The upper half of a hand-held infrared remote for a robot vacuum. Datum: its top face, at the middle of the head end; x runs toward the tail.

- Lower half: 162 × 40 mm at the joint, 3.6 mm below the face.
- Rubber keys come up through the face: five of 8 mm at (13.5, ±11), (64, 0) and (64, ±11); a 32 mm disc at x = 39; a 7.5 × 31 mm key across x = 82.
- The keypad's base fills 1.4 to 2.9 mm below the face and ends at x = 90. The circuit board lies under it and runs on to x = 145.
- A 3 mm LED shines out of the head, centred 4.15 mm down.
- Three 2 × 6 mm tapping screws come from below at (55, ±14) and (155, 0), their heads seated 7.4 mm down. Board and keypad have holes of at least 4.4 mm for the two at x = 55.
- Gloss black, no marks on top.
- 50,000 a year.

The face is what the owner sees, so it is ABS from a polished cavity, gated on the lower edge, where the joint hides the mark.

The wall is 1.4 mm, which puts its underside right on the keypad's base. Each key has 0.2 mm of room all round, enough to move without sticking. The upper edge is rounded to 2.2 mm for the hand.

Three bosses of 4.2 mm take the screws. The two at x = 55 pass through the keypad and board, and so place both. All three end 6.1 mm below the face, which leaves 1.3 mm of the lower half under each screw head. The screws then bite 4.7 mm and stop 1.4 mm short of the face.

The keypad ends at x = 90, so two ribs at x = 100 and 140 reach down to hold the rest of the board. A notch of 1.7 mm radius in the head clears the top of the LED.

What stands on the wall under a gloss face should be about half as thick as the wall, or it shows on top as a sink. So the ribs are 0.7 mm thick; at 1 mm they would be 71% of the wall. The bosses' walls are 1.3 mm, to hold the screws, which is 93%. A groove 1 mm wide and 0.4 mm deep therefore runs in the wall's underside round the foot of each boss. The largest ball that fits in the foot is then 1.4 mm, no more than the wall; without the groove it would be 1.6 mm.

Only the keys pierce the face. No lamp or sensor has to look up through it, so any other hole would only mark it and gather dirt.

The model, in OpenSCAD:

```openscad
/* Remote top. */

$fn = 96;
eps = 0.01;

DRAFT = 0.6;
RIB = 1.3;
PILOT = 1.6;
BOSS = 4.2;
SMALL_T = 1;
REMOTE_L = 162;
REMOTE_W = 40;
REMOTE_WALL = 1.4;
REMOTE_R = 3.5;
REMOTE_DRAFT = 2;
REMOTE_FILLET = 2.2;
Z_REMOTE_SPLIT = -3.6;
Z_REMOTE_BOARD = -2.9;
SMALL_KEYS = [[13.5, 11], [13.5, -11], [64, 11], [64, 0], [64, -11]];
SMALL_KEY_D = 8;
RING_X = 39;
RING_D = 32;
LONG_KEY_X = 82;
LONG_KEY = [7.5, 31];
GROOVE_W = 1;  // width and depth, round the foot of each boss
GROOVE = 0.4;
REMOTE_SCREWS = [[55, 14], [55, -14], [155, 0]];
Z_REMOTE_SCREW = -7.4;
EMITTER_X = 5.8;
EMITTER_LEAD = 0.5;
Z_EMITTER = Z_REMOTE_BOARD - SMALL_T - EMITTER_LEAD / 2;

// How far a drafted wall leans in over a height
function lean(h, taper = DRAFT) = h * tan(taper);

module at(spots) {
    for (p = spots) translate(p) children();
}

// The hull of a round child stood at each corner of the remote
module corners() {
    hull()
        for (x = [REMOTE_R, REMOTE_L - REMOTE_R], y = [-1, 1])
            translate([x, y * (REMOTE_W / 2 - REMOTE_R), 0]) children();
}

module outside() {
    // Centre of the fillet, tangent to the top and to the drafted wall
    z = -REMOTE_FILLET;
    r = REMOTE_R - lean(z - Z_REMOTE_SPLIT, REMOTE_DRAFT) - REMOTE_FILLET / cos(REMOTE_DRAFT);
    steps = 24;
    corners()
        rotate_extrude()
            polygon(concat(
                [[0, Z_REMOTE_SPLIT], [REMOTE_R, Z_REMOTE_SPLIT]],
                [for (k = [0:steps])
                    let (a = REMOTE_DRAFT + (90 - REMOTE_DRAFT) * k / steps)
                    [r + REMOTE_FILLET * cos(a), z + REMOTE_FILLET * sin(a)]],
                [[0, 0]]
            ));
}

module inside() {
    r = REMOTE_R - REMOTE_WALL - 0.1;
    h = -REMOTE_WALL - Z_REMOTE_SPLIT;
    corners()
        translate([0, 0, Z_REMOTE_SPLIT - eps])
            cylinder(h = h + eps, r1 = r + lean(eps, REMOTE_DRAFT), r2 = r - lean(h, REMOTE_DRAFT));
}

module key_plan(grow = 0) {
    at(SMALL_KEYS) circle(d = SMALL_KEY_D + 2 * grow);
    translate([RING_X, 0]) circle(d = RING_D + 2 * grow);
    hull()
        for (y = [-1, 1])
            translate([LONG_KEY_X, y * (LONG_KEY[1] - LONG_KEY[0]) / 2])
                circle(d = LONG_KEY[0] + 2 * grow);
}

// The upper half of the opening round the emitter's lens
module beam_opening() {
    translate([-1, 0, 0])
        rotate([90, 0, 90])
            linear_extrude(EMITTER_X)
                hull() {
                    translate([0, Z_EMITTER]) circle(1.7);
                    translate([0, Z_EMITTER - 3]) circle(1.9);
                }
}

module groove() {
    d = BOSS + 2 * GROOVE_W;
    translate([0, 0, -REMOTE_WALL - eps])
        cylinder(h = GROOVE + eps, d1 = d + 2 * lean(eps), d2 = d - 2 * lean(GROOVE));
}

module boss() {
    z = Z_REMOTE_SCREW + RIB;
    h = GROOVE - REMOTE_WALL - z;
    translate([0, 0, z])
        cylinder(h = h + eps, d1 = BOSS - 2 * lean(h), d2 = BOSS + 2 * lean(eps));
}

difference() {
    union() {
        difference() {
            outside();
            inside();
            translate([0, 0, -REMOTE_WALL - eps])
                linear_extrude(REMOTE_WALL + 2 * eps) key_plan(0.2);
            beam_opening();
            // Each boss stands in a shallow pocket, which leaves a groove round its foot; grooves and thin ribs keep sinks off the face
            at(REMOTE_SCREWS) groove();
        }
        at(REMOTE_SCREWS) boss();
        for (x = [100, 140])
            translate([x - REMOTE_WALL / 4, -15, Z_REMOTE_BOARD])
                cube([REMOTE_WALL / 2, 30, -REMOTE_WALL - Z_REMOTE_BOARD + eps]);
    }
    at(REMOTE_SCREWS)
        translate([0, 0, Z_REMOTE_SCREW])
            cylinder(h = -0.9 - Z_REMOTE_SCREW, d = PILOT);
}
```
